This piston opens a vacuum valve over 13 mm and tells two switches where it is. Distances run from its pressure face, valve shut, in the direction of opening.

- Cylinder: 60 mm bore, O-ring 55 x 2.5; air at 5 to 7 bar, 1,900 N.
- Stem end: 8 mm, O-ring 8 x 1.5, with a 14 mm support ring on the pressure face. At 5.5 mm a 16 mm washer and an M8 nut, 13 mm across flats, hold the piston.
- Shut switch: plunger pointing at the axis at 23.25 mm, its round tip, of 1 mm radius, 10.45 mm from the axis when free. It switches when pushed 0.8 mm and bears 2.1. It must switch at about 0.4 mm of lift.
- Open switch: plunger tip at 17 mm, 17 mm from the axis, with the same travels. It must switch just before full lift.
- A fixed collar, 25 mm inside, surrounds the axis; its floor is at 36.7 mm.
- 2 million cycles, 1,500 valves a year.

Both signals come from the piston itself, so nothing has to be adjusted between piston and cam. It is turned from 6061-T6 in one piece.

The disc is 5.5 mm thick and 59.7 mm across, so only its O-ring touches the cylinder.

The hub is the cam: 24 mm across, 17.5 mm long, tapering to 22 mm over its last 1.75 mm. Shut, the taper already pushes the plunger 0.55 mm. The missing 0.25 mm comes after 0.25 × 1.75 = 0.44 mm of lift. On the full diameter the plunger is pushed 1.55 mm, safely past its switching point and short of its end. The hub clears the collar by 0.5 mm all round and its floor by 0.7 mm when open.

Its 19.5 mm bore leaves room for a socket on the nut. The disc's underside pushes the open switch 1.5 mm at full lift.

The part in build123d (millimetres):

```python
"""Main piston. The disc's underside is at z = 0 and its pressure face at z = 5.5; it opens toward -z."""

from build123d import *

STEM_END_D = 8
CYLINDER_D = 60
PISTON_D, PISTON_T, PISTON_R, PISTON_GROOVE_D, PISTON_GROOVE_W = 59.7, 5.5, 0.3, 55.6, 3.2  # only the outer O-ring touches the cylinder
CENTRE_GROOVE_D = 10.4
CENTRE_GROOVE_W = 2
CAM_D, CAM_TIP_D, CAM_BORE, CAM_L, CAM_RAMP = 24, 22, 19.5, 17.5, 1.75
PLAY = 0.1
PISTON = [(CAM_TIP_D, -CAM_L), (CAM_D, CAM_RAMP - CAM_L), (CAM_D, 0), (PISTON_D, 0, PISTON_R), (PISTON_D, 1)]
PISTON_CROWN = [(PISTON_D - 2, PISTON_T), (PISTON_D, PISTON_T, PISTON_R), (PISTON_D, PISTON_T - 1)]
PISTON_BORE = [(CAM_BORE, -CAM_L), (CAM_BORE, 0), (STEM_END_D + PLAY, 0), (STEM_END_D + PLAY, PISTON_T - 0.3), (STEM_END_D + 0.7, PISTON_T)]


def section(corners):
    """The half section that a turned outline encloses."""
    with BuildSketch() as half:
        Polygon(*[(c[0] / 2, c[1]) for c in dict.fromkeys(corners)], align=None)
        for d, z, radius in (c for c in corners if len(c) == 3):
            fillet(half.vertices().sort_by_distance((d / 2, z, 0))[0], radius)
    return Plane.XZ * half.face()


def to_axis(corners, bore=0):
    """The half section between an outline and the axis, or a plain bore."""
    return section([(bore, corners[0][1]), *corners, (bore, corners[-1][1])])


def groove(d, root_d, z, width):
    return to_axis([(root_d, z - width / 2), (root_d, z + width / 2)], d)


with BuildPart() as piston:
    revolve(section(PISTON + PISTON_CROWN[::-1] + PISTON_BORE[::-1]), Axis.Z)
    revolve(groove(CYLINDER_D, PISTON_GROOVE_D, PISTON_T / 2, PISTON_GROOVE_W), Axis.Z, mode=Mode.SUBTRACT)
    revolve(groove(0, CENTRE_GROOVE_D, PISTON_T / 2, CENTRE_GROOVE_W), Axis.Z, mode=Mode.SUBTRACT)

result = piston.part
```
